In a robot's wrist joint, the motor shaft's rear bearing sits in a bulkhead between the greased gear and the dry brake. This part keeps the bearing in and carries the shaft's seal.
- Datum: the bulkhead's face, measured toward the gear. The face is a Ø49 recess with three M2.5 threads, 120° apart, on a 41 mm circle.
- Bearing: Ø32 outer ring, standing 1.5 mm proud. It must be clamped without play.
- Seal: 22 × 28 × 4 mm, from 3 to 7 mm. The shaft's largest diameter, 24 mm, begins at 14.5 mm.
- Gear: a thin steel diaphragm starts 2.9 mm from the datum, outside Ø34.8. Inside that diameter there is free depth up to 14 mm.
- Thrust toward the gear: 60 N.
- 9,000 a year.

The diaphragm leaves only 2.9 mm over the bulkhead, so the flange is thin and nothing may stand on it. It is 2.15 mm thick and ends 0.55 mm short of the diaphragm. The three screws are countersunk flush; at 20 N each they are hardly loaded.

The bearing's pocket is 32.02 mm wide and 1.3 mm deep, against 1.5 mm of ring. With a ring of full width, the flange therefore meets it 0.2 mm before the bulkhead, and the screws clamp the ring first. The same pocket centres the part, and so the seal, on the bearing.

A standard bearing may be up to 0.12 mm narrower than its nominal 7 mm. A pocket 1.45 mm deep would leave such a ring up to 0.07 mm of play; at 1.3 mm, even the narrowest ring is met 0.08 mm before the bulkhead. Flange sealant fills the gap, and the screws are tightened to only 0.15 N m, about 300 N each, so as not to bend the flange.

The seal needs more depth than the flange has, so a Ø33.4 hub reaches into the free middle, 0.7 mm clear of the gear all round. Its Ø28 bore takes the seal, which stops on a 1 mm lip.

All of these are concentric steps, so the part is turned from 6061-T6 bar, then drilled and countersunk.

CAD program (CadQuery, mm):

```python
"""Small bearing retainer.

Z = 0 is the joint's origin. The bulkhead's face, the brief's datum, is at Z = -17.5, and the gear lies toward -Z.
"""

import cadquery as cq


class Small:
    """The module of the three wrist joints."""

    gear_z, flex_d = -19, 36  # size 14 hat-type unit
    seat_d = 32
    seal_d, retainer_r, retainer_screws = 28, 20.5, (0, 120, 240)


LEAD_IN = 0.4
CLOSE_FIT = 0.02
RECESS, RETAINER_T, RETAINER_RIM, NIP = 1.5, 2.15, 3.7, 0.2  # the rear bearing's retainer, which meets even an outer ring 0.12 too narrow before the bulkhead
RETAINER_SCREW = 2.5
SUNK_HEAD = 5.6
SEAL_DEPTH = 5.5
CLEAR = {2.5: 2.9, 3: 3.4, 4: 4.5, 5: 5.5, 6: 6.6, 8: 9}
Small.retainer_d = 2 * (Small.retainer_r + RETAINER_RIM)
Small.retainer_face = Small.gear_z + RECESS - NIP - RETAINER_T


def below(z):
    return cq.Workplane(cq.Plane((0, 0, z), (1, 0, 0), (0, 0, -1)))


def retainer_profile(s):
    """Centres on the rear bearing, clamps its outer ring and holds the shaft seal. Outside from the hub's end, then the bores from the flange's face."""
    pilot, seal, r, hub, seat = (s.seat_d + CLOSE_FIT) / 2, s.seal_d / 2, s.retainer_d / 2, min(s.seat_d / 2 + 1.5, s.flex_d / 2 - 1.3), s.gear_z - SEAL_DEPTH
    end, top = seat - 1, s.retainer_face + RETAINER_T
    return [(hub - LEAD_IN, end), (hub, end + LEAD_IN), (hub, s.retainer_face), (r, s.retainer_face), (r, top), (pilot + 0.3, top), (pilot, top - 0.3), (pilot, s.gear_z),
            (seal + 0.3, s.gear_z), (seal, s.gear_z - 1), (seal, seat), (seal - 1, seat), (seal - 1, end)]


profile = retainer_profile(Small)

piece = cq.Workplane("XZ").polyline(profile).close().revolve(360, (0, 0, 0), (0, 1, 0))

# screw holes
result = (
    piece.copyWorkplane(below(Small.retainer_face))
    .polarArray(Small.retainer_r, 0, 360, len(Small.retainer_screws))
    .cskHole(CLEAR[RETAINER_SCREW], SUNK_HEAD, 90)
)
```
